Two belts run along the flanks of a robot's forearm, each behind a removable cover. Please design one cover that fits both flanks; we build 300 arms, so 600 covers a year.

With x from the elbow pivot and the wrist pivot at x = 250, the casting's rim runs round R32 about (250, 0), hollow R40 about (214, ±71), R20 about (178, ±22), R22 about (116, ±15) and R15 about (97, ±4). It has M3 threads at (86, 0), (149, ±35.5), (240.4, ±26.3) and (278, 0).

Heights above the rim: a motor shaft, 12 mm, at x = 124 on one flank and 167.5 on the other; a wrist pulley of 12.8 mm radius, 11.3 mm, at x = 250. On the flank with its shaft at 167.5, the other motor's back also stands 8 mm high, within 17 mm of x = 124, and its leads cross between x = 99 and 129, rising to 11.4 mm at x = 104 and to their full 13.2 mm at x = 119. Seal against splashes with 1.5 mm sponge squeezed to 1.05. The forearm swings close to other links, so keep the ends low.

The brief wants low ends, so I shape the crown to what lies beneath it. It is 17 mm high from x = 115 to 192, which takes in both motor shafts, and 14.5 mm over the wrist pulley. Toward both ends it slopes down to the outer wall, which is 5.5 mm high. On the squeezed sponge the inside clears the shafts by about 3.4 mm and the pulley by 1.6. It clears the motor leads by about 2.2 mm under the full height, but by only 0.3 on the slope near x = 104, so press them down there before the cover goes on.

The piece is moulded in ABS with walls of about 2.5 mm and 1.5° of draft. The rim is symmetrical, so one mould serves both flanks.

Screw seats 4 mm above the underside keep the heads about level with the surface at the sloping ends. Their pockets open outward to the edge, so the mould parts without slides. Beneath each seat a 1.05 mm land rests on the casting and sets the sponge's squeeze.

The part in CadQuery (millimetres):

```python
"""Forearm cover. x runs from the elbow pivot; z = 0 is the underside, 1.05 above the casting's rim."""

import math
import cadquery as cq


def polar(r, angle, about=(0, 0)):
    return about[0] + r * math.cos(math.radians(angle)), about[1] + r * math.sin(math.radians(angle))


def both(half):
    """The whole of an outline or pattern from its upper half, given from right to left."""
    return [*half, *((p[0], -p[1], *p[2:]) for p in reversed(half) if p[1])]


FOREARM_LENGTH = 250
DRAFT = 1  # degrees; the sides of the screw pockets lean by it
SHELL, MOULD_DRAFT, PIN_DRAFT = 2.5, 1.5, 0.6  # wall and draft of the mouldings, and of their screw holes
FOAM_GAP = 1.05
LAND_WIDE = 5.6
CLEAR = {2.5: 2.9, 3: 3.4, 4: 4.5, 5: 5.5, 6: 6.6, 8: 9.0}
J5_AT = (FOREARM_LENGTH, 0)
FORE_COVER = both([(*J5_AT, 32), (214, 71, -40), (178, 22, 20), (116, 15, 22), (97, 4, 15)])
FORE_SCREWS = both([(FOREARM_LENGTH + 28, 0), polar(28, 110, J5_AT), (149, 35.5), (86, 0)])
HIGH, WALL, BEVEL, EDGE, SEAT = 17, 5.5, 10, 2.8, 4
FOREARM_STEPS = [(70, 2), (115, 17), (192, 17), (201, 14.5), (267, 14.5), (290, 3)]  # its crown from the side: x and height
NOTCH = 6.4


def arcs(circles, inset=0):
    """For each circle: its centre and radius, and the angles at which the outline meets and leaves it."""
    circles = [(u, v, r - inset) for u, v, r in circles]
    leave = [math.degrees(math.atan2(b[1] - a[1], b[0] - a[0]) - math.acos((a[2] - b[2]) / math.dist(a[:2], b[:2])))
             for a, b in zip(circles, circles[1:] + circles[:1])]
    return [(c[:2], c[2], a, a + ((b - a) % 360 if c[2] >= 0 else -((a - b) % 360))) for c, a, b in zip(circles, leave[-1:] + leave, leave)]


def outline(circles, z, inset=0):
    corners = arcs(circles, inset)
    centre, r, a, _ = corners[0]
    wire = cq.Workplane("XY", origin=(0, 0, z)).moveTo(*polar(r, a, centre))
    for (centre, r, a, b), (next_centre, next_r, c, _) in zip(corners, corners[1:] + corners[:1]):
        wire = (
            wire.threePointArc(polar(r, (a + b) / 2, centre), polar(r, b, centre))
            .lineTo(*polar(next_r, c, next_centre))
        )
    return wire.close()


def prism(circles, start, end, inset=0, taper=0):
    """The outline extruded along z; with a taper it narrows from start to end."""
    part = outline(circles, start, inset).extrude(abs(end - start), taper=taper)
    return part if end > start else part.mirror("XY", (0, 0, start))


def rod(point, d, start, end, taper):
    return cq.Workplane("XY", origin=(*point, start)).circle(d / 2).extrude(end - start, taper=taper)


def notch(point, angle, start, end, grow=0):
    """The open pocket in which a screw's head lies, wider at its mouth (start)."""
    r = NOTCH / 2 + 0.2 + grow
    return prism([(*point, r), (*polar(12, angle, point), r + 1)], start, end, taper=DRAFT)


def cover_form(inset):
    """The cover's solid form, that far inside its skin: an upright wall, a bevel and a flat crown, which is then cut down to FOREARM_STEPS."""
    lean, slope = math.tan(math.radians(MOULD_DRAFT)), math.atan2(BEVEL, HIGH - WALL)
    knee = WALL - inset * math.tan(slope / 2)
    form = (
        prism(FORE_COVER, 0, knee, inset, MOULD_DRAFT)
        .union(prism(FORE_COVER, knee, HIGH - inset, inset + lean * knee, math.degrees(slope)))
        .edges()
        .filter(lambda e: e.startPoint().z > 1 and abs(e.startPoint().z - e.endPoint().z) < 0.01)
        .fillet(max(EDGE - inset, 1))
    )
    crown = [(x, z - inset * 1.06) for x, z in FOREARM_STEPS]
    crown = [(x, z + (0.02 if z > HIGH - inset - 1 else 0)) for x, z in crown]
    side = (
        cq.Workplane("XZ")
        .polyline([(crown[0][0], -5), *crown, (crown[-1][0], -5)])
        .close()
        .extrude(60, both=True)
    )
    return form.intersect(side)


def screw_ways():
    """Each screw, with the direction to the nearest edge."""
    corners = arcs(FORE_COVER)
    fore, rear = corners[0][3], corners[2][3]  # square to the straight runs beside the side screws
    return list(zip(FORE_SCREWS, [0, fore, rear, 180, -rear, -fore]))


def land(point, angle):
    """From a screw out over the edge."""
    return [(*p, LAND_WIDE / 2) for p in (point, polar(12, angle, point))]


def cover_halves():
    ways = screw_ways()
    skin = cover_form(0)
    for p, a in ways:
        skin = skin.cut(notch(p, a, HIGH + 1, SEAT))
    rim = prism(FORE_COVER, 0, -FOAM_GAP, taper=MOULD_DRAFT)
    for p, a in ways:
        skin = skin.union(prism(land(p, a), 0, -FOAM_GAP, taper=MOULD_DRAFT).intersect(rim))

    room = cover_form(SHELL)
    for p, a in ways:
        room = room.cut(notch(p, a, HIGH + 1, -1, 1.8))
    for p in FORE_SCREWS:
        room = room.union(rod(p, CLEAR[3] + 0.2, -FOAM_GAP, SEAT, PIN_DRAFT))
    return skin, room


def make_forearm_cover():
    skin, room = cover_halves()
    return skin.cut(room)


result = make_forearm_cover()
```
